Two hinge lugs carry the PVDF lid of a wafer dryer, and I want one design for both sides. The lid swings up by 90°.

Datum is the hinge pin's axis. The lid's upper face lies 19.5 mm above it and the lid's rear edge 24 mm ahead; the vessel's wall is 28 mm ahead, below the lid. The 8 mm pin leaves 21 mm between its head and the fixed hinge block.

On the lid runs a gas bar, 25 mm high, from 51 to 81 mm ahead of the pin. Its end face meets the lug's side and has an open 9 mm gas passage, which the lug must close.

The lid's air cylinder pushes with 442 N and the rim with some 80 N, so about 260 N for each lug. No metal over the bath; alcohol vapour and nitrogen at 80 °C. 24 a year.

The pin lies below and behind the lid, so the lug is an angle: a foot along the lid's top and a leg that hangs down behind its edge. I mill it from PVDF, which keeps metal off the PVDF lid and can be welded to it.

It is 20 mm thick, which leaves 0.5 mm on each side in the 21 mm gap. Both faces are alike, so one part fits left and right. The foot is 25 mm high and reaches 81 mm ahead of the pin; its side covers the gas bar's whole end and closes the passage.

The leg starts 5.5 mm behind the lid's edge, and a 5.5 mm radius fills the inner corner, where a crack would start. Its lower front corner lies √(18.5² + 14²) = 23 mm from the pin, so it clears the wall.

In the pin's 8.2 mm hole the pressure is 260 / (8 × 20) = 1.6 MPa.

The model, in OpenSCAD:

```openscad
// Dryer lid arm. A lug that is welded on the lid, and hangs over its rear edge to the pin; drawn about the pin.

$fn = 96;

FIT = 0.2;  // the pin's play in its hole, on the diameter
DRYER = 305;
DRYER_T = 9.5;
DRYER_OUT = DRYER + 2 * DRYER_T;
DRYER_LID = [342, 332];
DRYER_PIVOT = [0, 190, -10];
DRYER_PIN = [8, 30];
DRYER_ARM_W = 20;
LUG_R = 14;
LUG_FILLET = 5.5;
GAS_BAR = [DRYER_OUT - 2 * DRYER_ARM_W, 30, 25];
GAS_BAR_Y = 124;
GAS_BAR_TOP = DRYER_T + GAS_BAR[2];

front = GAS_BAR_Y - GAS_BAR[1] / 2 - DRYER_PIVOT[1];
edge = DRYER_LID[1] / 2 + LUG_FILLET - DRYER_PIVOT[1];
low = DRYER_T - DRYER_PIVOT[2];
high = GAS_BAR_TOP - DRYER_PIVOT[2];
eps = 0.01;

// The upright behind the lid, round at its rear corners
module upright() {
    hull() {
        translate([edge, -LUG_R]) square([-edge, high + LUG_R]);
        circle(r = LUG_R);
        translate([0, high - LUG_R]) circle(r = LUG_R);
    }
}

// The fillet in the inner corner, under the arm
module inner_fillet() {
    translate([edge - LUG_FILLET, low - LUG_FILLET])
        difference() {
            square(LUG_FILLET + eps);
            circle(r = LUG_FILLET);
        }
}

module outline() {
    difference() {
        union() {
            translate([front, low]) square([-front, high - low]);
            upright();
            inner_fillet();
        }
        circle(d = DRYER_PIN[0] + FIT);
    }
}

translate([0, 0, -DRYER_ARM_W / 2])
    linear_extrude(height = DRYER_ARM_W)
        outline();
```
